- Pivot pin for the pairs of straps that link a vacuum valve's gate shafts to their gears. One design should serve both ends of the straps.
- Datum: the pin's middle; the layers are alike on both sides.
- Shaft end: a 6.0 mm eye in a flat 8 mm thick, with loose rings between flat and straps.
- Gear end: a bush with a 6.0 mm bore, 10 mm long. The gear turns 153° each stroke.
- Straps: 3 mm thick, from 6.6 to 9.6 mm out, with 6.0 mm holes. A loose shim outside each ends at 10.1 mm.
- The pin must keep all layers together without clamping them. It is pushed in from one side.
- Covers lie 25 mm either side of the middle.
- Load: 880 N across the pin at its middle, shared by two straps.
- PFPE grease, one million cycles.
- Four per valve: 1,600 a year.

The stack is 10.1 mm to each side at both ends of the straps, so one plain, symmetrical pin fits everywhere.

- **Material:** 420 stainless, turned, hardened to 52 HRC and ground. The hard, smooth surface resists wear where the gear's bush turns on it.
- **Diameter:** 5.97 mm, which leaves 0.03 mm of play in the 6.0 mm holes. The shaft end bends it most: 440 N at the strap's middle, 8.1 mm out, less the 2 mm for load spread over the flat, gives 440 x 6.1 = 2,680 N mm. That is 128 MPa, far below what the hardened steel bears.
- **Hold:** a circlip at each end, in grooves 5.7 mm in diameter and 0.8 mm wide. They start 10.3 mm out, so the layers keep 0.2 mm of play a side, and the grooves lie outside the loaded length.
- **Ends:** the pin is 25 mm long, which leaves 1.4 mm beyond each groove. Chamfers of 0.25 mm help it into the holes.

CAD program (CadQuery, mm):

```python
"""Strap bolt."""

import cadquery as cq

EDGE = 0.5
END_PLAY = 0.2  # of the layers, each side
SIDES = (1, -1)
BOLT_CLIP = (5.7, 0.8, 0.7, 2.7, 1.3, 1.2, 2.4, 1.5)
BOLT_D, BOLT_L, BOLT_PLAY = 6, 25, 0.03
STRAP_T = 3
STRAP_Z = 6.6
SHIM_T = 0.5
CLIP_Z = STRAP_Z + STRAP_T + SHIM_T + END_PLAY


def groove(d0, d1, z, width):
    """A turned groove between two diameters, with its middle at z."""
    return (
        cq.Workplane("XY", origin=(0, 0, z - width / 2))
        .circle(max(d0, d1) / 2)
        .circle(min(d0, d1) / 2)
        .extrude(width)
    )


bolt = (
    cq.Workplane("XY")
    .cylinder(BOLT_L, (BOLT_D - BOLT_PLAY) / 2)
    .edges("%CIRCLE")
    .chamfer(EDGE / 2)
)
for s in SIDES:
    bolt = bolt.cut(
        groove(BOLT_D, BOLT_CLIP[0], s * (CLIP_Z + BOLT_CLIP[1] / 2), BOLT_CLIP[1])
    )

result = bolt
```
